- Carries the magnet ring that reports a robot joint's output angle.
- Datum: the plane on which the magnet ring's front face must lie.
- Magnet ring: 42 × 55 × 1.5 mm, bonded on; a chip reads its rear face across 0.4 mm.
- Tube through the middle: 29.96 mm outside, turning with the output. Its 32 mm collar starts 1 mm behind the datum and locates this part, which is bonded on.
- Around: the motor's encoder hub, bore 56.4 mm, turning at up to 2,000 rpm.
- In front: screw heads on the motor shaft end 2.7 mm before the datum. They turn too.
- Load: its own mass and the ring's. Dry, indoors.
- Make 1,000 a year.

Accuracy of running is all this part has to give. Bore and magnet seat are therefore turned in one chucking, before the piece is parted off and faced. Aluminium 6061 is non-magnetic and leaves the ring's field alone.

The bore is 30 mm, with 0.04 mm for adhesive on the tube. A lip of 41.96 mm centres the magnet ring with the same bond gap. The lip is 1 mm high: its end meets the tube's collar, which puts the ring in the right plane, and it stays below the ring's 1.5 mm so that it can't reach the chip.

In front of the magnet ring the flange is 2.1 mm thick and leaves 0.6 mm to the turning screw heads. Its 55 mm outside supports the whole ring and clears the motor's hub by 0.7 mm.

CAD program (CadQuery, mm):

```python
"""Output encoder hub. Its front face is z = 0 and +z points to the rear; the datum, the magnet ring's seat, lies at z = 2.1.
Stations (Y_...) count along the axis from the joint's output face."""

import cadquery as cq


class Ring:
    """Catalogue sizes of a bearing, seal or magnet."""

    def __init__(self, bore, d, width):
        self.bore, self.d, self.width = bore, d, width


EDGE = 0.3
GLUE_PLAY = 0.04
TUBE_BEARING = Ring(30, 37, 4)  # 6706, on the same tube
TUBE_D = TUBE_BEARING.bore
MOTOR_RING = Ring(58, 71, 1.5)  # poles of 1.5 for the iC-MU150: master track inside, on 61.1
OUTPUT_RING = Ring(42, 55, 1.5)  # poles of 1.28 for the iC-MU: master track outside, on 52.2
Y_OUTPUT_HUB = 90.6
RING_LIP = 1
Y_BOARD = 95.5
SENSOR_T = 0.9
READ_GAP = 0.4
Y_RINGS = Y_BOARD - SENSOR_T - READ_GAP - MOTOR_RING.width
Y_HUB_LIP = Y_RINGS + RING_LIP

hub = (
    cq.Workplane("XY")
    .circle(OUTPUT_RING.d / 2)
    .extrude(Y_RINGS - Y_OUTPUT_HUB)
    .union(
        cq.Workplane("XY")
        .circle((OUTPUT_RING.bore - GLUE_PLAY) / 2)
        .extrude(Y_HUB_LIP - Y_OUTPUT_HUB)
    )
    .cut(cq.Workplane("XY").circle(TUBE_D / 2).extrude(Y_HUB_LIP - Y_OUTPUT_HUB))
    .faces("<Z or >Z")
    .edges()
    .chamfer(EDGE)
)

result = hub
```
